A hand lever on the tailstock draws back the quill against its spring. This part joins the two; 120 a year.

Heights are from the quill's axis. The part stands upright, 33.75 mm beside that axis. Its bore in the iron tailstock is 30 mm wide from the top, at +32, down to -14, then 16 mm wide for another 22 mm. A cover plate with a 16.5 mm hole closes the top and is 4 mm thick.

The 45 mm quill has a module 1.5 rack cut in its side, with the pitch line 21 mm from its axis. It moves 25 mm, and its spring pushes with up to 770 N.

The lever's hub has a 16 mm bore, from +36 to +58, and a 5 mm cross pin at +48, square to the lever. With the quill forward, a rack tooth points at this part's axis, and the lever must point straight back along the quill.

Pinion and shaft are one piece of C45, turned and then hobbed, so no joint has to pass the torque between them.

The pitch radius is 33.75 - 21 = 12.75 mm, which makes 17 teeth. The full 25 mm stroke takes 112 degrees of lever. About 14 mm of the 20 mm face meets the round quill's rack, so a tooth sees 770 / (14 x 1.5 x 0.30) = 122 MPa, which C45 bears unhardened.

The teeth are 28.5 mm across the tips and drop in through the 30 mm bore. Below them a 16 mm journal runs in the narrow bore; above, a 30 mm journal runs in the wide one. It ends 0.1 mm under the cover plate, which keeps the shaft down. Between teeth and upper journal, 14 mm of 20 mm shaft gives the hob room to run out.

The hole for the hub's pin lines up with a tooth gap. That sets the lever straight back when the quill is forward.

The part in build123d (millimetres):

```python
"""Quill pinion."""

from math import acos, cos, degrees, pi, radians, sin, tan
from build123d import *

CUT = Mode.SUBTRACT
SKETCH_PLANES = {"X": Plane.YZ, "Y": Plane.XZ, "Z": Plane.XY}
SIDES = {"+X": ((0, 1, 0), (1, 0, 0)), "-X": ((0, -1, 0), (-1, 0, 0)), "+Y": ((-1, 0, 0), (0, 1, 0)), "-Y": ((1, 0, 0), (0, -1, 0)),
         "+Z": ((1, 0, 0), (0, 0, 1)), "-Z": ((1, 0, 0), (0, 0, -1))}
CENTRE = [(0, 0)]


def span(size, at=0):
    return size if isinstance(size, (tuple, list)) else (at - size / 2, at + size / 2)


def length(ends):
    return abs(ends[1] - ends[0])


def polar(r, angle, at=(0, 0)):
    return at[0] + r * cos(radians(angle)), at[1] + r * sin(radians(angle))


def spot(axis, at, point):
    """A point from its place along an axis and its two other coordinates, in the order x, y, z."""
    k = "XYZ".index(axis)
    return (*point[:k], at, *point[k:2])


def on(side, at, points=CENTRE, frame=Pos(), turn=0):
    """Places on a face that looks to that side, with their z out of it."""
    return [frame * Plane(spot(side[1], at, point), *SIDES[side]).location * Rot(0, 0, turn) for point in points]


def seat(side, at, point=(0, 0), frame=Pos(), turn=0):
    return on(side, at, [point], frame, turn)[0]


MODULE = 1.5
BACKLASH = 0.06
PLAY = 0.04
PINION_TEETH = 17
TAIL_TOP = 32
QUILL_FACE = (-14, 6)
LEVER_Z = TAIL_TOP + 16
PINION_TURN = 90 - 3.5 * 360 / PINION_TEETH


def outline(points):
    """A sketch through corners (u, v) or (u, v, radius)."""
    with BuildSketch(mode=Mode.PRIVATE) as sketch:
        Polygon(*[point[:2] for point in points], align=None)
        for u, v, *r in points:
            if any(r):
                fillet(sketch.vertices().sort_by_distance((u, v, 0))[0], r[0])
    return sketch.sketch


def pull(sketch, ends, axis="Z", mode=Mode.ADD):
    start, way = min(span(ends)), spot(axis, 1, (0, 0))
    extrude(Pos(spot(axis, start, (0, 0))) * (SKETCH_PLANES[axis] * sketch), length(span(ends)), dir=way, mode=mode)


def turned(profile, mode=Mode.ADD, places=(Pos(),)):
    """A closed profile of (diameter, z) or (diameter, z, radius), revolved about the z of each place."""
    body = revolve(Plane.XZ * outline([(d / 2, *rest) for d, *rest in profile]), Axis.Z, mode=Mode.PRIVATE)
    with Locations(*places):
        add(body, mode=mode)


def stepped(start, *steps, hole=0, edge=0.5):
    """A shaft along z: each step is a diameter and where it ends. Both ends are chamfered."""
    starts = [start] + [z for _, z in steps]
    profile = [(d, z) for (d, end), begin in zip(steps, starts) for z in (begin, end)]
    (first, _), (last, end) = profile[0], profile[-1]
    turned([(hole, start), (first - 2 * edge, start), (first, start + edge), *profile[1:-1], (last, end - edge), (last - 2 * edge, end), (hole, end)])


def drilled(d, depth, places):
    turned([(0, 0), (d, 0), (d, -depth), (0, -depth - 0.3 * d)], CUT, places)


def gear(teeth, ends):
    """20 degree involute teeth, the first on +x."""
    pitch_r = MODULE * teeth / 2
    base, root, tip = pitch_r * cos(radians(20)), pitch_r - 1.25 * MODULE, pitch_r + MODULE
    unwound = lambda r: tan(acos(base / r)) - acos(base / r)
    half = lambda r: degrees((pi * MODULE / 2 - BACKLASH) / (2 * pitch_r) + unwound(pitch_r) - unwound(max(r, base)))
    flank = lambda k, side: [polar(r, 360 * (k % teeth) / teeth + side * half(r)) for r in (root, max(base, root), pitch_r, tip)]
    edges = []
    for k in range(teeth):
        rise, fall = flank(k, -1), flank(k, 1)
        edges += [Edge.make_three_point_arc(*side[1:]) for side in (rise, fall)] + [Edge.make_line(*side[:2]) for side in (rise, fall) if base > root]
        edges += [Edge.make_line(rise[3], fall[3]), Edge.make_three_point_arc(fall[0], polar(root, 360 * (k + 0.5) / teeth), flank(k + 1, -1)[0])]
    with BuildSketch(mode=Mode.PRIVATE) as wheel:
        make_face(edges)
    pull(wheel.sketch, ends)


with BuildPart() as part:
    stepped(-34, (16 - PLAY, -14), (20, 20), (30 - PLAY, TAIL_TOP - 0.1), (16, LEVER_Z + 8))
    gear(PINION_TEETH, QUILL_FACE)
    drilled(5, 20, [Rot(0, 0, -PINION_TURN) * seat("+Y", 9, (0, LEVER_Z))])

result = part.part
```
